Between the cast aluminium deck of an underwater vehicle and the lifting pad on its frame there is a gap that differs from hull to hull, from 1 to 10 mm. Fill it, so that tightening the lifting screws does not bend the deck.

The deck's face above is 78 mm fore and aft by 100 mm athwart. The aluminium pad below is 80 mm wide and ends 47 mm outboard of the screws' midpoint. Two M16 screws pass through, 48 mm apart athwart, and clamp with about 50 kN each.

The joint stands in sea water. Two gaps per vehicle, eight a year, each measured at assembly.

The gap is known only when the deck is on, so the piece must be quick to make to a measured thickness. A flat plate, laser cut from 5052 sheet, needs no tooling, and aluminium between two aluminium faces adds no galvanic pair.

- **Outline:** 80 × 96 mm, which covers nearly all of the deck's face. A pair of washers would load the casting only round the screws.
- **Pressure:** 100 kN on roughly 7,000 mm² is 14 MPa, far below what the sheet yields at.
- **Holes:** two of 17.5 mm, 48 mm apart, like the deck's. The pad is drilled through the deck's holes, so it follows the casting's error, and the shim needs only the usual play round an M16 screw.
- **Thickness:** 5 mm nominal, the middle of the range. Sheet comes only in set thicknesses, so a gap between two of them takes a stack of the same outline: 6 and 1.5 mm fill 7.5 mm. With 0.5 mm sheet as the thinnest, a stack comes within 0.25 mm of any gap from 1 to 10 mm.

The part in CadQuery (millimetres):

```python
"""Lift shim, drawn 5 thick. Cut from stock sheet, and stacked to the gap of 1 to 10 that is measured between pad and deck."""

import cadquery as cq

CLEAR = {3: 3.4, 4: 4.5, 5: 5.5, 6: 6.6, 8: 9, 10: 11, 12: 13.5, 16: 17.5, 20: 21, 24: 25, 30: 31}

LIFT_PITCH = 48
BEAM_W = 80
SHIM_T = 5
length = BEAM_W
width = 96
spots = [(0, k * LIFT_PITCH / 2) for k in (-1, 1)]
d = CLEAR[16]
thick = SHIM_T

result = (
    cq.Workplane("XY")
    .box(length, width, thick, centered=(True, True, False))
    .faces(">Z")
    .workplane(origin=(0, 0, thick))
    .pushPoints(spots)
    .hole(d)
)
```
